Bridge beam for a screw driving machine, 120 a year. Datum: mid-length, the vertical rail plane in front, and the underside.

Columns support it from 505 to 557 mm either side. Each has M8 bolts at 522 and 545, 23 and 151 mm behind the plane; 6 mm dowels at 533, 40 and 134 behind; and a 32 × 70 mm cable way at 532, 87 behind. Cables leave upward at 465 left.

Two size 15 rails, 920 mm long and 72 mm apart, lie about a line 62.5 mm up, with M4 screws every 60 mm. A 125 mm wide cover, the belt drive's brackets and its switch share this face. The drive's geared motor, 57 mm square and 161 mm long, points back at 507.5 right. A tower light and a drag chain sit on top. A 3 mm steel cap closes each end, with four M4 screws 55 mm above and below the rails' middle, 8 and 164 mm behind the plane.

The 16 kg head hangs 110 mm in front, its bit up to 400 mm below the rails' middle. Twist may move the bit 0.05 mm.

The overhung head acts 110 + 86 = 196 mm from the beam's middle and twists it with 160 N × 0.196 m = 31 N m, so the section must be closed. With these walls the twist moves the bit about 0.006 mm; the same section slit open would let it move nearly 0.9 mm.

A hollow 6063 extrusion gives that shape, and 120 beams take about 134 m of it a year. It is 1,115 mm long and 125 mm high, like the cover, and 172 mm deep behind the rail plane. The motor lies inside, its end in a 70 mm square hatch at the back. The cables use the same hollow.

The front wall is 8 mm for the rail and drive screws. The bottom is 12 mm for the M8 threads and dowels. Top and back are 6 mm.

Each rail lies against a rib 2 mm high, milled together with its seat, which makes the rails straight and parallel without a gauge. The ribs are cut away over the last 80 mm at both ends. Lips 9 mm high edge the front.

The part in CadQuery (millimetres):

```python
"""Beam. x runs from its right end, where the motor is, to the left; y runs down from mid-height, so +y is the underside; z runs forward from the rail plane."""

import math

import cadquery as cq


def both(size):
    return (-size, size)


def grid(xs, ys):
    return [(x, y) for x in xs for y in ys]


def square(pitch, x=0, y=0):
    return grid((x - pitch / 2, x + pitch / 2), (y - pitch / 2, y + pitch / 2))


PITCH = {3: 0.5, 4: 0.7, 5: 0.8, 6: 1, 8: 1.25, 16: 2}
CLEAR = {3: 3.4, 4: 4.5, 5: 5.5, 6: 6.6, 8: 9}
DOWEL = 6
LEAD_IN = 0.4
MODULE_W = 125
BASE_T = 8
LIP_T = 3
LIP_H = 9
X_LENGTH, X_TRAVEL, X_RAIL = 1115, 760, 920
X_HOME = (X_LENGTH - X_TRAVEL) / 2
RAIL_15 = dict(w=15, pitch=60, m=4)  # size 15 low profile guide
RAIL_SPREAD = 36
DATUM_W = 2.5
DATUM_H = 2
DATUM_END = 80
MOTOR_PITCH = 47.14
MOTOR_PILOT = 38.1
PULLEY_X = 50
IDLER_IN = 80
SADDLE_L = 140
FORK_SCREWS = grid([37], both(9.5))
END_L = 20
END_SCREWS = grid([END_L / 2], both(20))
SIDE_LANE = 51
SADDLE_BUFFER_H = 30
SADDLE_OVERRUN = 3
BUTT_SCREWS = grid((12.5, 21.5), [0])
SWITCH_AHEAD, SWITCH_SCREWS, SWITCH_LEAD, LEAD_HOLE = 88, grid((-9, -17), [0]), (29, -SIDE_LANE), 7
COLUMN_X = 505
COLUMN_Y = 130
COLUMN_BOLTS = grid((17, 40), both(64))
COLUMN_DOWELS = grid([28], both(47))
WAY_X, WAY_W, WAY_L = 27, 32, 70  # the cable way through deck, column and beam
BEAM_SEAT_Y, BEAM_D, BEAM_WALL, BEAM_FLOOR, BEAM_CORNER = 43, 172, 6, 12, 10
BEAM_CAP_SCREWS = grid(both(55), (-8, 8 - BEAM_D))
HATCH = 70
HATCH_PITCH = 82
TOWER_AT, TOWER_SCREWS = (-528, 110), square(32)
RISER_X, RISER = -465, (54, 48)  # where the cables leave the beam
X_CHAIN = dict(pitch=27, lower=24, ahead=1)
LUG_L = 28
LUG_PITCH = 14
X_BEND = 230


def around(centres, points):
    return [(x + u, y + v) for x, y in centres for u, v in points]


def holes(face, points, d, depth):
    """Cylinders from a face; the sign of depth is the direction along the face's normal."""
    return face.pushPoints(points).circle(d / 2).extrude(depth)


def tapped(face, points, m, depth):
    """Blind threads, with the tap drill's run-on."""
    run_on = math.copysign(2.5 * PITCH[m], depth)
    return holes(face, points, m, depth).union(holes(face, points, m - PITCH[m], depth + run_on))


def windows(face, points, w, h, r, depth, upright):
    """Openings with round corners."""
    return face.pushPoints(points).rect(w, h).extrude(depth).edges(upright).fillet(r)


def fixed_lug(chain):
    links = chain["lower"] - chain["ahead"]
    return [-links * chain["pitch"] - LUG_L / 2 + x for x in both(LUG_PITCH / 2)]


def on_beam(points):
    """Points of the machine's plan (x to the right of mid-length, y to the back, the rail plane at y = 43), in the beam's own x and z."""
    return [(X_LENGTH / 2 - x, BEAM_SEAT_Y - y) for x, y in points]


def under_columns(points):
    return [(side * (COLUMN_X + x), COLUMN_Y + y) for side in both(1) for x, y in points]


def base_outline(depth):
    edge = MODULE_W / 2
    flank = RAIL_SPREAD - RAIL_15["w"] / 2
    half = [(edge, -depth), (edge, LIP_H), (edge - LIP_T, LIP_H), (edge - LIP_T, 0),
            (flank, 0), (flank, DATUM_H), (flank - DATUM_W, DATUM_H), (flank - DATUM_W, 0)]
    return half + [(-y, z) for y, z in reversed(half)]


def beam_hollow():
    top, low, front, rear, c = BEAM_WALL - MODULE_W / 2, MODULE_W / 2 - BEAM_FLOOR, -BASE_T, BEAM_WALL - BEAM_D, BEAM_CORNER
    return [(top + c, rear), (low - c, rear), (low, rear + c), (low, front - c), (low - c, front), (top + c, front), (top, front - c), (top, rear + c)]


def stop_screws(home, travel):
    """Screws of the two stop blocks, beyond the saddle's travel, its overrun and the buffer's length."""
    reach = SADDLE_L / 2 + SADDLE_OVERRUN + SADDLE_BUFFER_H
    low, high = home - reach, home + travel + reach
    return [(low - x, SIDE_LANE - y) for x, y in BUTT_SCREWS] + [(high + x, SIDE_LANE + y) for x, y in BUTT_SCREWS]


def at_both_ends(length, points):
    return points + [(length - x, y) for x, y in points]


rail_face = cq.Workplane("XY")
back = cq.Workplane("XY", origin=(0, 0, -BEAM_D))
underside = cq.Workplane("XZ", origin=(0, MODULE_W / 2, 0))
top_side = cq.Workplane("XZ", origin=(0, -MODULE_W / 2, 0))

beam = (
    cq.Workplane("YZ")
    .polyline(base_outline(BEAM_D)).close()
    .polyline(beam_hollow()).close()
    .extrude(X_LENGTH)
)

# What a belt module needs in the face that it is built on.
datum_ends = [(DATUM_END / 2, 0), (X_LENGTH - DATUM_END / 2, 0)]
rail_count = int((X_RAIL - 20) // RAIL_15["pitch"]) + 1
beam = (
    beam
    .cut(rail_face.pushPoints(datum_ends).rect(DATUM_END, 2 * RAIL_SPREAD).extrude(DATUM_H))
    .cut(
        rail_face.center(X_HOME + X_TRAVEL / 2, 0)
        .rarray(RAIL_15["pitch"], 2 * RAIL_SPREAD, rail_count, 2)
        .circle(RAIL_15["m"] / 2)
        .extrude(-BASE_T)
    )
    .cut(holes(rail_face, square(MOTOR_PITCH, PULLEY_X), CLEAR[4], -BASE_T))
    .cut(holes(rail_face, at_both_ends(X_LENGTH, END_SCREWS) + around([(X_LENGTH - IDLER_IN, 0)], FORK_SCREWS), 5, -BASE_T))
    .cut(tapped(rail_face, stop_screws(X_HOME, X_TRAVEL), 4, -(BASE_T + 1)))
    .cut(tapped(rail_face, around([(X_HOME - SWITCH_AHEAD, -SIDE_LANE)], SWITCH_SCREWS), 3, -BASE_T))
    .cut(holes(rail_face, [SWITCH_LEAD], LEAD_HOLE, -(BASE_T + BEAM_CORNER)))
    .cut(holes(rail_face, [(PULLEY_X, 0)], MOTOR_PILOT + 0.2, -BASE_T))
)

# Underside: column bolts, reamed dowel holes with a lead-in, cable ways.
beam = (
    beam
    .cut(holes(underside, on_beam(under_columns(COLUMN_BOLTS)), 8, BEAM_FLOOR))
    .cut(holes(underside, on_beam(under_columns(COLUMN_DOWELS)), DOWEL + 0.1, BEAM_FLOOR))
    .faces(">Y").edges(cq.selectors.RadiusNthSelector(0)).chamfer(LEAD_IN)
    .cut(windows(underside, on_beam(under_columns([(WAY_X, 0)])), WAY_W, WAY_L, 8, BEAM_FLOOR, "|Y"))
)

# Top: cable tower, chain lug and riser.
lug_screws = [(X_BEND + x, COLUMN_Y) for x in fixed_lug(X_CHAIN)]
beam = (
    beam
    .cut(holes(top_side, on_beam(around([TOWER_AT], TOWER_SCREWS) + lug_screws), 4, -BEAM_WALL))
    .cut(holes(top_side, on_beam([TOWER_AT]), 11, -BEAM_WALL))
    .cut(windows(top_side, on_beam([(RISER_X, COLUMN_Y)]), *RISER, 8, -BEAM_WALL, "|Y"))
)

# Back: the hatch to the motor.
beam = (
    beam
    .cut(windows(back, [(PULLEY_X, 0)], HATCH, HATCH, 8, BEAM_WALL, "|Z"))
    .cut(holes(back, square(HATCH_PITCH, PULLEY_X), 4, BEAM_WALL + BEAM_CORNER))
)

# End caps.
for x, depth in ((0, 11), (X_LENGTH, -11)):
    beam = beam.cut(tapped(cq.Workplane("YZ", origin=(x, 0, 0)), BEAM_CAP_SCREWS, 4, depth))

result = beam
```
